- Job: one sheet of the magnet-carrying core of a six-pole servo motor, 75 N m peak, 3,000 rpm.
- Core: 170 long, in two halves turned 10° against each other to cancel cogging. One kind of sheet should serve both.
- Shaft: 35.05 diameter, with one straight key 6 wide that stands 2.5 above the 35 diameter along the core, but for the last 5 at each end.
- Magnets: blocks 4.8 wide and 3 thick, six side by side on each pole, glued with a line of about 0.02. Something must locate each row while the glue sets.
- Over the magnets the rotor may measure 76. The field should fade toward the edges of each pole.
- Low mass and inertia are wanted.
- Number: 510,000 a year, 340 in each motor.

At half a million a year this is work for a progressive die, in 0.5 mm M400-50A. The bore is 35, so each sheet grips the shaft by 0.05.

Each pole has six flats, 4.9 wide, on a crown of radius 25. That is rounder than the rotor itself, so the air gap widens toward the pole's edges and the field fades there. At both ends of the row a land rises 0.8 and locates the blocks.

The keyway lies 5° off a pole gap. A sheet turned face down therefore puts its poles 10° away, and one die serves both halves.

Behind the middle of a pole the flux parts to left and right, so the iron there does little. A three-cornered window takes it out, with corners rounded 1.5. The thinnest web, between keyway and window, is about 2.3.

The part in CadQuery (millimetres):

```python
"""Rotor lamination. The keyway lies half the stagger off a pole gap, so that the half stack laid face down is turned by all of it."""

import math
import cadquery as cq

SHEET = 0.5
POLES, BLOCKS, STAGGER = 6, 6, 10
MAGNET_T = 3
FLAT_W = 4.9
LAND_H = 0.8  # the lands between the poles locate the blocks
ROTOR_D, CROWN_R = 76, 25  # over the magnets; radius of a pole's crown under them
WINDOW_FROM, WINDOW_TO, WINDOW_ANGLE, WINDOW_FILLET = 22, 33, 48, 1.5
GLUE_LINE = 0.02
CORE_D = 35
KEY_DEPTHS = {4: (2.5, 1.6), 6: (3.5, 2.8)}  # by the key's height, DIN 6885-3 and DIN 6885-1: in the shaft, in the hub
CORE_KEY = (6, 6, 160)


def polar(r, degrees):
    return r * math.cos(math.radians(degrees)), r * math.sin(math.radians(degrees))


def keyway_floor(bore, key):
    """How far a hub's keyway reaches from the axis."""
    return bore / 2 + KEY_DEPTHS[key[1]][1]


FLAT_STEP = 2 * math.degrees(math.atan(FLAT_W / 2 / CROWN_R))
CROWN_CENTRE = ROTOR_D / 2 - (CROWN_R + MAGNET_T + 2 * GLUE_LINE) / math.cos(math.radians(FLAT_STEP / 2))


def rotor_corners(crown=CROWN_R, land=0.0):
    """The rim of a rotor lamination: six flats to each crowned pole, with a step up to the land at each end."""
    reach, points = crown / math.cos(math.radians(FLAT_STEP / 2)), []
    for pole in range(POLES):
        turn = 360 * pole / POLES + STAGGER / 2
        centre = cq.Vector(*polar(CROWN_CENTRE, turn))
        flats = [centre + cq.Vector(*polar(reach, turn + (k - BLOCKS / 2) * FLAT_STEP)) for k in range(BLOCKS + 1)]
        first, last = [cq.Vector(*polar(land, turn + side * (BLOCKS - 1) / 2 * FLAT_STEP)) for side in (-1, 1)]
        points += [flats[0] + first, *flats, flats[-1] + last] if land else flats
    return [(p.x, p.y) for p in points]


def window_corners(pole):
    turn, foot = 360 * pole / POLES + STAGGER / 2, WINDOW_FROM / math.cos(math.radians(WINDOW_ANGLE / 2))
    return [polar(r, turn + a) for r, a in ((foot, -WINDOW_ANGLE / 2), (WINDOW_TO, 0), (foot, WINDOW_ANGLE / 2))]


core = cq.Workplane("XY").circle(CORE_D / 2).extrude(SHEET)
keyway = (
    cq.Workplane("XY")
    .rect(CORE_KEY[0], keyway_floor(CORE_D, CORE_KEY), centered=(True, False))
    .extrude(SHEET)
)

sheet = cq.Workplane("XY").polyline(rotor_corners(land=LAND_H)).close().extrude(SHEET).cut(core).cut(keyway)
for pole in range(POLES):
    window = (
        cq.Workplane("XY")
        .polyline(window_corners(pole))
        .close()
        .extrude(SHEET)
        .edges("|Z")
        .fillet(WINDOW_FILLET)
    )
    sheet = sheet.cut(window)

result = sheet
```
